Please design the diagonal member under the deck of a mobile handling arm. Four of them run from a central square tube out to the corner legs, so we need 240 a year.

Measured from the cart's centre along the diagonal, the central tube's face is at 34.9 mm and the leg's face at 806.5 mm. Above lies a 19 mm steel deck. Castor plates fasten underneath, 41.3 mm below the deck's underside. The column's round base, 180 mm in radius, stands on the deck at the centre.

In the worst case one levelling foot, 841 mm out, pushes up with 5 kN. The whole cart is welded and then powder coated, and it lives indoors.

The foot's 5 kN acts 0.66 m outside the column base, so the corner has to carry 3.3 kN·m.

I use S235 box section, 50.8 mm wide and 41.3 mm high with a 4.76 mm wall. It fills the height between deck and castor plates and gives the castor plates a flat seat. Its own section modulus is about 8.2 cm³, and alone it would see some 400 MPa, more than S235 yields at. It therefore has to be welded to the deck, so that the 19 mm plate works as its upper flange.

Square saw cuts at 771.6 mm fit it between the two flat tube faces, so the ends need no further shaping. Those faces close both ends once they are welded. A 5 mm hole at mid-length in the lower wall lets the hot air out.

The model, in CadQuery:

```python
"""Beam. It runs along x from the central tube's face, 34.9 mm from the cart's centre; z = 0 is its mid-height, 20.6 mm below the deck's underside."""

from math import sqrt
import cadquery as cq

T5 = 4.76
TUBE_CORNER = 8
DECK = 1190
FRAME_H = 41.275
LEG = 69.85
BEAM_W = 50.8
BEAM_L = DECK / sqrt(2) - LEG


def box_section(width, height, wall):
    outer = cq.Sketch().rect(width, height).vertices().fillet(TUBE_CORNER).reset()
    inner = cq.Sketch().rect(width - 2 * wall, height - 2 * wall).vertices().fillet(TUBE_CORNER - wall).reset()
    return outer, inner


outer, inner = box_section(BEAM_W, FRAME_H, T5)
bore = cq.Workplane("YZ").placeSketch(inner).extrude(BEAM_L)
vent = cq.Workplane("XY", origin=(BEAM_L / 2, 0, -FRAME_H / 2)).circle(5 / 2).extrude(2 * T5)

beam = cq.Workplane("YZ").placeSketch(outer).extrude(BEAM_L).cut(bore).cut(vent)

result = beam
```
